We need a soft shoe for the feet of a steel weight rack, so that it neither slides nor marks a finished floor.

It goes under a steel plate 100 mm square and 4 mm thick with 10 mm corner radii. Taking the plate's centre as datum, it has four 10 mm holes: two at 33 mm either side and 33 mm outward, two at 15 mm either side and 33 mm inward. The inner pair opens into a tube through 14 mm holes, so anything passing through must stay within that.

Bolt heads near the foot hang 4.8 mm below the plate's underside and must stay well clear of the floor. Each foot carries 1.5 kN at rest and 2.5 kN for a moment. It is pushed on by hand, without glue or screws. Four per rack, 20,000 a year.

A TPE moulding grips the floor and can snap on by itself. Four 9.8 mm pegs pass through the plate; their heads are 11.2 mm across, 0.6 mm a side over the holes, and fit inside the 14 mm openings. The pegs are hollow, so the heads can squeeze through.

The sole is 14 mm deep, which leaves the bolt heads 9.2 mm off the floor. Solid, it would be a thick, slow-cooling lump. Sixteen pockets from below leave a 3 mm deck and ribs about 2.5 to 3.3 mm thick. The ribs and rim meet the floor over about 2,650 mm²: 1,500 N / 2,650 = 0.6 MPa at rest.

A rim 4 mm high covers the plate's edge. Pockets and peg cores all draw downward with 2 to 3 degrees of draft, so a two-part mould suffices; the soft barbs strip out of it.

The model, in FreeCAD:

```python
"""Foot cap. Soft shoe. The foot plate lies on z = 0, inside the rim and under the heads of four hollow pegs."""

import math

import FreeCAD as App
import Part
from FreeCAD import Vector

FLANGE = 4
FOOT_W = 100
FOOT_R = 10
PEG_D, PEG_PITCH, PEG_HEAD_H = 10, 66, 3
INNER_PEG_PITCH = 30  # this pair lies under the rail, clear of the welds along its sides
PEG_BARB, PEG_PLAY = 0.6, 0.2  # the pegs' heads snap over the foot plate
CAP_FLOOR, CAP_RIM = 14, 3  # keeps the bolt heads under the rails 9 off the floor
CAP_POCKET, CAP_POCKET_PITCH, CAP_DECK = 23, 25.5, 3  # the cap's ribbed sole
PEGS = [(side * across / 2, end * PEG_PITCH / 2) for across, end in ((PEG_PITCH, 1), (INNER_PEG_PITCH, -1)) for side in (-1, 1)]


def rounded_square(width, radius, z):
    c = width / 2 - radius
    corners = [(c, c), (-c, c), (-c, -c), (c, -c)]
    arcs = [
        Part.makeCircle(radius, Vector(x, y, z), Vector(0, 0, 1), 90 * i, 90 * (i + 1))
        for i, (x, y) in enumerate(corners)
    ]
    edges = []
    for i, arc in enumerate(arcs):
        edges.append(Part.makeLine(arcs[i - 1].Vertexes[-1].Point, arc.Vertexes[0].Point))
        edges.append(arc)
    return Part.Wire(edges)


def tapered_square(width, radius, z, height, taper):
    """Rounded square from z to z + height; a positive taper narrows it."""
    inset = abs(height) * math.tan(math.radians(taper))
    start = rounded_square(width, radius, z)
    end = rounded_square(width - 2 * inset, radius - inset, z + height)
    return Part.makeLoft([start, end], True, True)


neck = FLANGE + PEG_PLAY
rim = tapered_square(FOOT_W + 2 * CAP_RIM, FOOT_R + CAP_RIM, 0, FLANGE, 2)
sole = tapered_square(FOOT_W + 2 * CAP_RIM, FOOT_R + CAP_RIM, 0, -CAP_FLOOR, 2)
recess = tapered_square(FOOT_W, FOOT_R, 0, FLANGE, -2)

shank = Part.makeCylinder((PEG_D - PEG_PLAY) / 2, neck)
head = Part.makeCone(PEG_D / 2 + PEG_BARB, PEG_D / 2 - 1.5, PEG_HEAD_H, Vector(0, 0, neck))
peg = shank.fuse(head)
pegs = [peg.translated(Vector(x, y, 0)) for x, y in PEGS]

# the outer pockets are trimmed to the foot's outline
pocket_limit = tapered_square(FOOT_W - 1, FOOT_R, -CAP_FLOOR, CAP_FLOOR - CAP_DECK, 2)
pocket = tapered_square(CAP_POCKET, 2, -CAP_FLOOR, CAP_FLOOR - CAP_DECK, 2)
pockets = [
    pocket.translated(Vector((i - 1.5) * CAP_POCKET_PITCH, (j - 1.5) * CAP_POCKET_PITCH, 0)).common(pocket_limit)
    for i in range(4)
    for j in range(4)
]

bore_h = CAP_DECK + neck + 1
bore_top_r = PEG_D / 3 - bore_h * math.tan(math.radians(3))
bores = [Part.makeCone(PEG_D / 3, bore_top_r, bore_h, Vector(x, y, -CAP_DECK)) for x, y in PEGS]

result = rim.fuse(sole).cut(recess).multiFuse(pegs).removeSplitter()
result = result.cut(pockets).cut(bores).removeSplitter()
Part.show(result)
```
